A floor robot scrubs with two wet pads side by side. This is the left one; it must come off by hand for washing. Datum: the robot's centre on the floor, x left, y back, in mm.

- It hangs under a plate that reaches x 135.8 and y 72.1 to 167.5, within a radius of 171.5. The plate's inner edge runs 1.2 beside a line through (-14.1, 138), which leans 19.5° to the right toward the back.
- Hook tape covers the plate behind y 83. The hooks end 3 above the floor.
- Water drips through the plate at (27, 78) and (66, 78).
- The plate moves 1 to and fro along the slanted line, and the right pad moves the opposite way beyond it. They must not rub.
- A fixed skirt surrounds both plates at x 137.5, y 70 and 169.5, and radius 173.5. It ends 3.6 above the floor.
- Load on the floor: 2.5 N.
- 200,000 a year with new robots.

Microfibre fabric soaks up the water, scrubs, and clings to hook tape by its own loops, so the pad needs no fastener and peels off for washing. It is 3 mm thick, which fills the space between hooks and floor.

The outline stands 0.5 mm beyond the plate all round, so the plate lies wholly over fabric. Seen from above, it still keeps at least 1.2 mm from the skirt at the sides and 1.6 mm in front, more than the pad's 1 mm of movement.

The inner edge lies 0.7 mm from the slanted line. With the same on the right pad the gap is 1.4 mm. It stays constant, because both pads move along it. The corners are rounded, so they don't fray or fold under.

There are no holes. Water lands on the bare strip in front of the tape and spreads through the fabric. One stroke of a steel-rule die cuts the whole shape.

CAD program (build123d, mm):

```python
"""Left pad."""

import math
from build123d import *

PAD_X = 136.3
PAD_FRONT = 71.6
PAD_R = 172
PAD_BACK = 168
PAD_T = 3
SPLIT_AT, SPLIT_TURN, SPLIT_GAP = (-14.1, 138), 19.5, 1.4


def polar(radius, angle, centre=(0, 0)):
    return centre[0] + radius * math.cos(math.radians(angle)), centre[1] + radius * math.sin(math.radians(angle))


def rect(x0, x1, y0, y1, radius=0, grow=0):
    with BuildSketch() as sketch:
        with Locations(((x0 + x1) / 2, (y0 + y1) / 2)):
            Rectangle(abs(x1 - x0) + 2 * grow, abs(y1 - y0) + 2 * grow)
        if radius:
            fillet(sketch.vertices(), radius + grow)
    return sketch.sketch


def disc(diameter, *centres):
    with BuildSketch() as sketch:
        with Locations(*(centres or [(0, 0)])):
            Circle(diameter / 2)
    return sketch.sketch


def rounded(shape, *corners):
    """The sketch with the corner nearest each (x, y, radius) rounded."""
    with BuildSketch() as sketch:
        add(shape)
        for x, y, radius in corners:
            fillet(sketch.vertices().sort_by_distance((x, y, 0))[0], radius)
    return sketch.sketch


def prism(shapes, start, end, draft=0, plane=Plane.XY):
    """Sketches extruded from start to end along the plane's normal: true size at start, narrower toward end by the draft."""
    solids = []
    for shape in shapes if isinstance(shapes, list) else [shapes]:
        for face in shape.faces():
            solid = Solid.extrude(face.moved(Pos(0, 0, start)), (0, 0, end - start))
            if draft:
                flanks = [flank for flank in solid.faces() if abs(flank.normal_at().Z) < 0.5]
                solid = solid.draft(flanks, Plane((0, 0, start), z_dir=(0, 0, end - start)), draft)
            solids.append(solid.moved(plane.location))
    return solids


def pad(*feature, **words):
    add(prism(*feature, **words))


SPLIT = Plane((*SPLIT_AT, 0), x_dir=(*polar(1, SPLIT_TURN), 0), z_dir=(0, 0, 1))  # x square to the slanted line, y along it


def mop_outline(half_width, front, radius, back, corner):
    shape = disc(2 * radius) & rect(-half_width, half_width, front, back)
    side = math.sqrt(radius**2 - half_width**2)
    return rounded(shape, *[(way * half_width, y, r) for way in (-1, 1) for y, r in ((front, corner), (side, corner + 8))])


def half_pad(side, inset=0):
    shape = mop_outline(PAD_X - inset, PAD_FRONT + inset, PAD_R - inset, PAD_BACK - inset, 13 - inset) & (SPLIT * rect(side * (SPLIT_GAP / 2 + inset), side * 200, -150, 150))
    ends = [(SPLIT_AT[0] + (SPLIT_AT[1] - y) * math.tan(math.radians(SPLIT_TURN)), y, 2.5) for y in (PAD_FRONT, PAD_BACK)]
    return rounded(shape, *ends)


shape = half_pad(1)
thickness = PAD_T

with BuildPart() as piece:
    pad(shape, 0, thickness)

result = piece.part
```
